Design the panel that closes a robot's tower on the side facing its load. All sizes are in mm: x from the tower's front, y from the middle, z from the floor.
- It lies against two posts whose rear faces are at x 258, y ±108. They have M5 threads at z 560 and 798, and M5 bolts also pass at z 162.
- The side covers' inner faces are at y ±198. Their M4 screws come in at x 248, z 103, 199, 499 and 799, and need threads here. Their lower edges are at z 18, and the panel ends level with them.
- A chassis 247 wide and 116 high passes through at the floor.
- The roof's rear flange covers everything above z 850.
- Two M18 sensors look out at y ±160, z 142.
- Nothing may stand behind x 260 except screw heads and sensors.
- Dollies and hands knock it, and the tower should stay light.
- Yearly need: 100.

The panel has 2 mm between the posts and its outer limit, so it is 2 mm sheet. I choose 5052 aluminium for its mass, laser-cut and powder-coated. The laser leaves the cut edges sharp, and hands knock them, so they are brushed to a radius of 0.3 mm before coating; the model shows them square.

Both long edges are bent forward into flanges 22 mm deep. Their outer faces stand at y ±198, where the side covers land, and they stiffen the free edges. Two-millimetre aluminium is too thin for an M4 thread, so each flange has four 5.4 mm holes for clinch nuts. These holes are not brushed, because the nuts grip by the metal at their rims.

Six 5.5 mm holes take the post screws and bolts. The opening at the bottom is 249 mm wide and reaches z 118. That leaves 1 mm beside the chassis and 2 mm above it, so the panel can be lowered over it from above.

The sensor holes are 18.3 mm. The top edge stops at z 849.5, half a millimetre under the roof's flange, so the two lie in one plane.

The model, in build123d:

```python
"""Back panel."""

import math
from functools import cache
from build123d import *

def at(point, normal, across=None):
    return Plane(origin=point, z_dir=normal, x_dir=across).location


SIDES = (1, -1)
AFT = (1, 0, 0)
THIN, THICK = 2, 3  # sheet
EDGE_BREAK = 0.3  # the cut edges, except the clinch nuts' holes, are brushed to this radius before coating; drawn square
CLEAR = {2.5: 2.9, 3: 3.4, 4: 4.5, 5: 5.5, 6: 6.6, 8: 9}
CLINCH_HOLE = {3: 4.2, 4: 5.4, 5: 6.4}
TOWER_L = 260
TOWER_HALF = 200
SKIRT_Z = 18
EDGE_SCREW_X, EDGE_SCREW_Z = 248, (103, 199, 499, 799)
LIP = 20  # depth of a flange from the sheet's inner face
SEAM, SEAM_Z = 0.5, 850  # between back panel and top panel
DOLLY_SENSOR_Y, DOLLY_SENSOR_Z, DOLLY_SENSOR_D = 160, 142, 18
TRAY_HALF = 123.5
INSIDE = TRAY_HALF - THICK
WALL_Z = 116
POST = 25
POST_Y = INSIDE - POST / 2
SHELF_BOLT_Z = 162
PANEL_SCREW_Z = (560, 798)
DOLLY_SENSORS = [at((TOWER_L, s * DOLLY_SENSOR_Y, DOLLY_SENSOR_Z), AFT) for s in SIDES]
EDGE_SCREWS = [at((EDGE_SCREW_X, s * TOWER_HALF, z), (0, s, 0)) for s in SIDES for z in EDGE_SCREW_Z]
PANEL_SCREWS = [at((TOWER_L, s * POST_Y, z), AFT) for z in PANEL_SCREW_Z for s in SIDES]
SHELF_BOLTS = [at((TOWER_L, s * POST_Y, SHELF_BOLT_Z), AFT) for s in SIDES]


def bend(sheet, start, end, angle, t):
    """Bends the sheet that stands t thick on a plane along start-end, with the flange on the left of that line; a positive angle folds it up. Gives the flange's plane: x along the bend, y away from it."""
    a, b = sheet.from_local_coords(start), sheet.from_local_coords(end)
    edge, up = Plane(a, (b - a).normalized(), sheet.z_dir), sheet.z_dir
    axis = Axis(a + up * (2 * t if angle > 0 else -t), edge.x_dir * (1 if angle > 0 else -1))
    add(Solid.revolve(Face(Wire.make_polygon([a, b, b + up * t, a + up * t])), abs(angle), axis))
    origin, normal = Vertex(a).rotate(axis, abs(angle)), Vertex(a + up).rotate(axis, abs(angle))
    return Plane(Vector(origin), edge.x_dir, Vector(normal) - Vector(origin))


def flange(sheet, start, end, angle, length, t, corner=3):
    """A bend and a plain leg with round corners."""
    leg = bend(sheet, start, end, angle, t)
    with BuildSketch(leg) as outline:
        Rectangle(math.dist(start, end), length, align=Align.MIN)
        if corner:
            fillet(outline.vertices().group_by(Axis.Y)[-1], corner)
    extrude(outline.sketch, amount=t)
    return leg


def holes(places, d, reach=12):
    with Locations(*places):
        Hole(d / 2, reach)


@cache
def make_back_panel():
    half, top = TOWER_HALF - 3 * THIN, SEAM_Z - SEAM
    with BuildPart() as panel:
        back = Plane.YZ.offset(TOWER_L - THIN)
        with BuildSketch(back):
            with Locations((0, SKIRT_Z)):
                Rectangle(2 * half, top - SKIRT_Z, align=(Align.CENTER, Align.MIN))
            RectangleRounded(2 * TRAY_HALF + 2, 2 * WALL_Z + 4, THIN, mode=Mode.SUBTRACT)  # the chassis passes here
        extrude(amount=THIN)
        flange(back, (-half, SKIRT_Z), (-half, top), -90, LIP - THIN, THIN)
        flange(back, (half, top), (half, SKIRT_Z), -90, LIP - THIN, THIN)
        holes(EDGE_SCREWS, CLINCH_HOLE[4])
        holes(PANEL_SCREWS + SHELF_BOLTS, CLEAR[5])
        holes(DOLLY_SENSORS, DOLLY_SENSOR_D + 0.3)
    return panel.part


result = make_back_panel()
```
